Between the ends of a carrier's load frame, a post on each side holds up an arm that reaches outward to the side rail. Measured from the top of the foot plate it stands on, the arm's centre line is 291 mm up; the arm is 40 mm square tube with a 3 mm wall and meets the post in a closed corner, and the rail's centre lies 275 mm outboard of the post's. The full payload of 1 kN may rest on the rail at that point. An M8 clamp bolt must also pass sideways through the right-hand post at 116 mm height and be tightened hard without flattening it. Eighty posts a year, used outdoors.

The post takes the same 40 × 40 × 3 tube as the arm, so a 45° mitre on each closes the corner without a cap. With the mitre, the inboard face is 311 mm long and the outboard face 271 mm.

The load hangs 275 mm to the side, so the post bends by 275 N m over its whole height. The weakest place is the bolt's cross-hole, which cuts the two faces that carry the bending. There the section modulus falls to about 3,300 mm³, and the stress is 83 MPa, about a third of S235's yield.

The cross-hole is 14.29 mm, far larger than an M8 bolt needs. It takes a 14 mm sleeve that is welded in and carries the bolt's clamping force, so the thin walls don't.

The saw makes both ends and a jig places the hole. The left post gets it too, so that one piece serves both sides. The post is powder coated once the frame is welded.

The part in build123d (millimetres):

```python
"""Middle post, drawn lying down: x runs up the post from the top of the foot plate, y points outboard."""

import math
from build123d import *

HEAVY = 9.53
FRAME_TUBE = (40, 40, 3, 5)
FRAME = FRAME_TUBE[0]
HULL_TOP = 300
DECK_Z = HULL_TOP + HEAVY
RAIL_Z = 610
FOOT_Z = DECK_Z + HEAVY
STOW_Z = 435
TO_LEFT = (0, 1, 0)


def tan(degrees):
    return math.tan(math.radians(degrees))


def drill(d, starts, way, depth):
    add([Solid.make_cylinder(d / 2, depth, Plane(start, z_dir=way)) for start in starts], mode=Mode.SUBTRACT)


def tube(section, length, mitres=(0, 0)):
    """A sawn length of square or round tube along x, from 0. A mitre moves its end by tan(angle) x y."""
    w = section[0]
    with BuildPart() as part:
        with BuildSketch(Plane.YZ.offset(-2 * w)):
            if len(section) == 2:
                Circle(w / 2)
                Circle(w / 2 - section[1], mode=Mode.SUBTRACT)
            else:
                _, h, wall, r = section
                RectangleRounded(w, h, r)
                RectangleRounded(w - 2 * wall, h - 2 * wall, r - wall, mode=Mode.SUBTRACT)
        extrude(amount=length + 4 * w)
        split(bisect_by=Plane((0, 0, 0), z_dir=(1, -tan(mitres[0]), 0)))
        split(bisect_by=Plane((length, 0, 0), z_dir=(-1, tan(mitres[1]), 0)))
    return part.part


CRUSH_HOLE = 14.29  # 9/16 inch drill
low = FOOT_Z
high = RAIL_Z
mitre = -45

with BuildPart() as post:
    add(tube(FRAME_TUBE, high - low, (0, mitre)))
    drill(CRUSH_HOLE, [(STOW_Z - low, -FRAME / 2, 0)], TO_LEFT, FRAME)  # for the clamp bolt's sleeve

result = post.part
```
